This cover closes one flank of a toy's greased gearbox, guides two arm pivots and steadies six gear pins. The datum is midway between the pivots on the toy's middle plane: u along, v up, z outward. It meets a plate at z = 14 whose 4.4 mm bosses, for 2 × 6 screws, end at z = 25 at (±29, −13) and (±72, 19.2). The gears fill u ±80.5, v −15.5 to 21.7, up to z = 29. Among them, two cross pinions at (±53.4, 15.9) can drift 0.25 mm further out, and have a gate scar on that end. The pivots leave at (±65, 0); they are 18 mm across at z = 29 and narrow outward by 0.6° a side. They pass body collars 22.8 mm inside, each with an end wall from z = 46.3 to 48 and a 19.2 mm hole in it. Pins of 2 mm at (±17, 0), (±41, 0) and (0, −2.9) reach z = 29.7, with gears to z = 24.3; one at (2, 9.9) reaches z = 27.6, its gear z = 20.5. A wheel 77 mm out may put 7 N on one pivot. Yearly need: 200,000.

What matters most is that pins and pivots stay true to each other, so I want all their seats in one moulding, formed by one half of the tool. ABS does this with little warp, and the pivots turn slowly enough to run in it directly.

The cover is a tray with 1.1 mm walls, 164.6 mm long and 40.9 mm high. At each pivot a spigot runs out to z = 46, just short of the collar's end wall. It is 22.5 mm across at its root and fits the collar; its bore is 18.3 mm at the inner end and tapers slightly for release. The bearing is 16.7 mm long. With 7 N at 77 mm, the inner end sees 7 × 31 / 16.7 = 13 N and the outer end 7 + 13 = 20 N, which is little for so large a bore.

Each pin ends in a 2.25 mm hole in its own post. The posts stop 0.25 mm above the gears and so also set their end play. Four sockets of 4.7 mm locate the cover on the plate's bosses before the screws go in.

CAD program (CadQuery, mm):

```python
"""Gearbox cover."""

import math
import cadquery as cq

HIP_Y = 65
BOSS_DRAFT = 0.6
SMALL_CLEAR = 2.3
SMALL_WELL = 4.3
PIN = 2
PIN_LONG = 16
COLLAR_STOP = 46.3
CASE_FACE = 14
CASE_OUT = 30.4
CASE_WALL = 1.1
CASE_END, CASE_LOW, CASE_HIGH = 82.3, -17.3, 23.6
LAYERS = [(14.5, 17.1), (17.9, 20.5), (21.3, 24.3), (25.1, 29)]
END_PLAY = 0.25
FINE = 0.5
COARSE = 0.75
HEAVY = 0.8
PINION = 10
SECOND = 42
CENTRE = 14
IDLER = 32
CROSS = 12
SLEEVE = 36
SHIFT = 0.3
SCAR_RELIEF_D, SCAR_RELIEF = 7.4, 0.2  # in the covers, clear of the gate's scar on each cross pinion's end
SLEEVE_D = 18
SPIGOT_D = 22.5
CASE_SCREWS = [(s * u, v) for u, v in ((29, -13), (72, 19.2)) for s in (1, -1)]
CASE_SCREW_Z = 25


def step(at, length, angle):
    return (at[0] + length * math.cos(math.radians(angle)), at[1] + length * math.sin(math.radians(angle)))


IDLER_PITCH = COARSE * IDLER
IDLERS_U = [HIP_Y - 2 * IDLER_PITCH, HIP_Y - IDLER_PITCH]
SECOND_AT = (0, -math.sqrt((COARSE * (CENTRE + IDLER) / 2) ** 2 - IDLERS_U[0] ** 2))
FIRST_AT = step(SECOND_AT, FINE * (PINION + SECOND) / 2, 81)
CROSS_AT = step((HIP_Y, 0), HEAVY * ((CROSS + SLEEVE) / 2 + 2 * SHIFT), 126)
ARM_IN = 49


def tan(degrees):
    return math.tan(math.radians(degrees))


def post(d, z0, z1, at=(0, 0), draft=BOSS_DRAFT):
    """A round boss or hole, d across at z0, narrowing toward z1."""
    base, way, high = cq.Vector(*at, z0), cq.Vector(0, 0, 1 if z1 > z0 else -1), abs(z1 - z0)
    if draft:
        return cq.Solid.makeCone(d / 2, d / 2 - high * tan(draft), high, base, way)
    return cq.Solid.makeCylinder(d / 2, high, base, way)


def hole(d, z0, z1, at=(0, 0)):
    return post(d, z0, z1, at, 0)


def mouth(d, z, way, at=(0, 0), size=0.35):
    """The lead-in of a hole that opens at z and runs along way."""
    return post(d + 2 * size, z, z + way * size * 1.5, at, 45)


def case_outline(inset=0.0):
    return (
        cq.Sketch()
        .push([(0, (CASE_LOW + CASE_HIGH) / 2)])
        .rect(2 * (CASE_END - inset), CASE_HIGH - CASE_LOW - 2 * inset)
        .reset()
        .vertices("<Y")
        .fillet(17 - inset)
        .reset()
        .vertices(">Y")
        .fillet(10 - inset)
        .reset()
    )


def flipped(at):
    return (-at[0], at[1])


IDLER_PINS = [(s * u, 0) for s in (1, -1) for u in IDLERS_U]
FIRST_PIN_Z = 11.6
DRIVE_PIN_Z = 13.7


def cover_room(inset):
    return (
        cq.Workplane("XY", origin=(0, 0, CASE_FACE))
        .placeSketch(case_outline(inset))
        .extrude(CASE_OUT - inset - CASE_FACE, taper=BOSS_DRAFT)
    )


ceiling = CASE_OUT - CASE_WALL + 0.2
cover = cover_room(0).cut(cover_room(CASE_WALL))
for u in (HIP_Y, -HIP_Y):
    cover = (
        cover.union(post(SPIGOT_D, ceiling, COLLAR_STOP - END_PLAY, (u, 0)))
        .cut(post(SLEEVE_D + 0.3, LAYERS[3][1], ARM_IN, (u, 0)))
        .cut(mouth(SLEEVE_D + 0.3, CASE_OUT - CASE_WALL, 1, (u, 0)))
    )
for at in (CROSS_AT, flipped(CROSS_AT)):
    cover = cover.cut(post(SCAR_RELIEF_D, LAYERS[3][1], CASE_OUT - CASE_WALL + SCAR_RELIEF, at))
seats = [(at, LAYERS[2][1], DRIVE_PIN_Z) for at in [*IDLER_PINS, SECOND_AT]] + [(FIRST_AT, LAYERS[1][1], FIRST_PIN_Z)]
for at, gear, pin in seats:
    cover = (
        cover.union(post(4.5, ceiling, gear + END_PLAY, at))
        .cut(hole(PIN + 0.25, gear, pin + PIN_LONG + 0.1, at))
        .cut(mouth(PIN + 0.25, gear + END_PLAY, 1, at, 0.3))
    )
for at in CASE_SCREWS:
    cover = (
        cover.union(post(7.2, ceiling, CASE_SCREW_Z - 0.8, at))
        .cut(post(SMALL_WELL + 0.2, CASE_OUT + 1, CASE_SCREW_Z + 1.5, at))
        .cut(hole(SMALL_CLEAR, 20, 30, at))
        .cut(hole(4.7, 20, CASE_SCREW_Z, at))
        .cut(mouth(4.7, CASE_SCREW_Z - 0.8, 1, at, 0.3))
    )

result = cover
```
